A small press on a kiosk's deck pushes lids onto paper cups. Its upright holds a flat arm that carries the pressing ram. The datum is the upright's axis at deck level.

- A 4 mm base plate is welded to the lower end.
- The arm is 6 mm thick, with its underside 240 mm up. It is welded to the upright's +y side along a straight 30 mm edge.
- The ram works at x = −48, y = 85 mm and pushes the arm upward with up to 100 N.
- The lid must stay level: the upright may lean by no more than 0.1°.
- A plate closes the top against splashes. The hood's ceiling is 883 mm up.
- Steam and coffee drips; wiped daily. 150 a year.

The ram's offset load bends the upright evenly from the arm down to the base, and a closed section resists this in both directions. I saw it from 30 × 30 × 2 mm S235 square tube. Its 30 mm side, flat over the middle 22 mm, takes the arm's 30 mm edge, and the steel welds to all three plates. Bare S235 would rust in the steam and drips, so the upright is painted after welding.

The load makes 8.5 N m about one side and 4.8 N m about the other. Together they give about 7 MPa at a corner. The lean at the arm is 9,760 × 240 / (210,000 × 27,200) = 0.0004 rad, or 0.02°, which leaves most of the limit for the base.

The tube starts 4 mm above the deck, on its base plate, and is 360 mm long. Only the part below the arm carries the ram's load. It has no holes, so the closing plates keep water out of it.

The part in OpenSCAD (millimetres):

```openscad
// Closer column.

$fn = 96;

RIB_T = 4;
CLOSER_TUBE = 30;
CLOSER_H = 368;
eps = 0.01;

module rounded_box(w, h, r) {
    offset(r) square([w - 2 * r, h - 2 * r], center = true);
}

module slab(w, h, r, z0, z1) {
    translate([0, 0, z0]) linear_extrude(z1 - z0) rounded_box(w, h, r);
}

module closer_column() {
    difference() {
        slab(CLOSER_TUBE, CLOSER_TUBE, 4, RIB_T, CLOSER_H - RIB_T);
        slab(CLOSER_TUBE - 4, CLOSER_TUBE - 4, 2, 0, CLOSER_H);
    }
}

closer_column();
```
